A collar is wanted between a jack's lead screw and its thrust ball bearing. Datum: the screw's shoulder, 22 mm across, from which a 16.85 mm stem rises through the collar. The bearing's lower race sits 6 mm above the datum; it is 25 mm in the bore and 47 mm outside, and with its cage stands 10.5 mm high. Above it a fixed bush ends 17 mm over the datum. The balls run on a 36 mm circle and press with 35.6 kN. Race and cage must stay centred when the load comes off and the bearing opens by 0.6 mm.

At the end of travel a nut with a 32 mm recess in its top hits the collar from below with 22 kN, and none of that may reach the bearing. Quantity 30,000 a year.

The 22 kN blow from below would lift a loose collar off its shoulder and into the bearing, so this one is welded to the screw: a 3 mm fillet underneath, inside the nut's recess, at about 150 MPa in the throat. That calls for a steel that welds, so it is 23MnB4 left unhardened. Cold heading suits the shape, a flange with a hub and a hole, and wastes little metal.

The flange is 40 mm across and 6 mm thick. It backs the race beyond the 36 mm ball circle, and leaves a 3.6 mm ring outside the nut's recess for the stop. The hub is 24.9 mm across, a slip fit in the 25 mm race, and rises 10 mm above the flange. That reaches through the race into the cage, yet ends 1 mm below the bush. The bore is 17.1 mm, to pass over the stem, and the lower edges have a 0.4 mm chamfer.

CAD program (CadQuery, mm):

```python
"""Thrust washer. Welded on the screw's shoulder, it is the collar that stops the nut; its pilot centres the bearing's shaft race and cage."""

import cadquery as cq

THRUST_D, THRUST_BORE, THRUST_T, THRUST_CHAMFER, PILOT_D, PILOT_L = 40, 17.1, 6, 0.4, 24.9, 10

washer = (
    cq.Workplane("XY")
    .circle(THRUST_D / 2)
    .extrude(THRUST_T)
    .faces(">Z")
    .workplane()
    .circle(PILOT_D / 2)
    .extrude(PILOT_L)
    .faces(">Z")
    .workplane()
    .hole(THRUST_BORE)
    .faces("<Z")
    .edges()
    .chamfer(THRUST_CHAMFER)
)

result = washer
```
